- Job: close the rear of a hinge block and hold the outer rings of its two tapered roller bearings.
- Datum: the block's rear face and the shaft's axis.
- The rear face is 50 mm wide, from 35 mm below the axis, where the block stands on a plate, to 27 mm above. Its top corners have 6 mm bevels, and a flange widens its lowest 12 mm to 86 mm. It has four M4 threads, 36 mm square about the axis, 10 mm deep.
- Under half of the blocks, the plate's surface turns 20° toward the cap, from 0.4 mm outside the rear face.
- The bore is 42 mm. The rear outer ring's face lies 10.5 mm inside it and must always be clamped.
- Turning parts to clear: the bearing's cage, 38 mm across, up to 3 mm behind the ring; a lock nut, 32 mm across, to 2.1 mm outside the rear face; the shaft's end, 3 mm outside.
- The shaft can push the ring outward with 5.4 kN.
- Indoors, in view. 600 a year.

The ring must be clamped whatever the tolerances, so a 41.9 mm spigot, 10.9 mm long, reaches it before the cap meets the block. A gap of 0.4 mm stays between them.

Inside, the spigot is stepped. A 39 mm recess, 4 mm deep, clears the cage, and a 34 mm bore clears the nut. The bore ends 1.4 mm beyond the shaft's end and leaves a 4 mm floor. The spigot's rim presses on the ring with 5,400 N / 145 mm² = 37 MPa, which aluminium 6061 bears.

The plate is 8 mm thick. Its four countersunk M4 screws see 1,350 N each from the shaft's push.

The outline follows the block's 50 mm width and its top bevels but stops 31 mm below the axis, 4 mm clear of the plate under it. Where the plate turns toward the cap, 1.5 mm is left. The cap is milled from bar, its outer edge is chamfered 1.5 mm, and it is polished because it shows.

The model, in OpenSCAD:

```openscad
// Hinge cap. The origin is on the shaft's axis, 0.4 mm outside the block's rear face; z points outward, and y away from the plate under the block.

$fn = 96;
eps = 0.01;

CLEAR = 4.5;        // M4
COUNTERSINK = 9;    // M4
AXIS_H = 35;
BLOCK_W = 50;
BLOCK_L = 64;
BLOCK_H = 62;
BLOCK_BEVEL = 6;
HINGE_BEARING = [20, 42, 15];  // bore, outside, width
CUP_W = 12;                    // the outer ring's width
CAGE_ROOM = 39;                // the shoulder that clears the cage
HINGE_SEAL = [25, 32, 4];
SPACER_L = 22;
FRONT_BEARING = HINGE_SEAL[2] + 0.5;
REAR_BEARING = FRONT_BEARING + HINGE_BEARING[2] + SPACER_L;
CAP_T = 8;
CAP_LOW = 31;
CAP_BEVEL = 3;
CAP_EDGE = 1.5;
CAP_PITCH = 36;
CAP_SPIGOT = 41.9;
CAP_SPIGOT_BEVEL = 0.3;
CAP_RIM = 4;
CAP_ROOM = 34;
CAP_FLOOR = 4;
CAP_AT = BLOCK_L + 0.4;  // the cap stands off the block, so that its spigot always clamps the outer rings
CAP_SPIGOT_L = CAP_AT - REAR_BEARING - CUP_W;

module cap_outline() {
    x = BLOCK_W / 2;
    top = BLOCK_H - AXIS_H;
    polygon([
        [-x, -CAP_LOW + CAP_BEVEL], [-x + CAP_BEVEL, -CAP_LOW],
        [x - CAP_BEVEL, -CAP_LOW], [x, -CAP_LOW + CAP_BEVEL],
        [x, top - BLOCK_BEVEL], [x - BLOCK_BEVEL, top],
        [-x + BLOCK_BEVEL, top], [-x, top - BLOCK_BEVEL]
    ]);
}

module plate() {
    hull() {
        linear_extrude(CAP_T - CAP_EDGE) cap_outline();
        linear_extrude(CAP_T) offset(delta = -CAP_EDGE) cap_outline();
    }
}

module spigot() {
    r = CAP_SPIGOT / 2;
    rotate_extrude()
        polygon([
            [0, -CAP_SPIGOT_L], [r - CAP_SPIGOT_BEVEL, -CAP_SPIGOT_L],
            [r, -CAP_SPIGOT_L + CAP_SPIGOT_BEVEL], [r, eps], [0, eps]
        ]);
}

// A through hole for a countersunk screw, with its head at z = 0.
module countersunk_hole() {
    r = CLEAR / 2;
    head = COUNTERSINK / 2;
    translate([0, 0, -CAP_T - eps]) cylinder(r = r, h = CAP_T + 2 * eps);
    translate([0, 0, r - head]) cylinder(r1 = r, r2 = head + eps, h = head - r + eps);
}

difference() {
    union() {
        plate();
        spigot();
    }
    translate([0, 0, -CAP_SPIGOT_L - eps]) {
        cylinder(d = CAGE_ROOM, h = CAP_RIM + eps);
        cylinder(d = CAP_ROOM, h = CAP_FLOOR + CAP_SPIGOT_L + eps);
    }
    for (x = [-1, 1], y = [-1, 1])
        translate([x * CAP_PITCH / 2, y * CAP_PITCH / 2, CAP_T]) countersunk_hole();
}
```
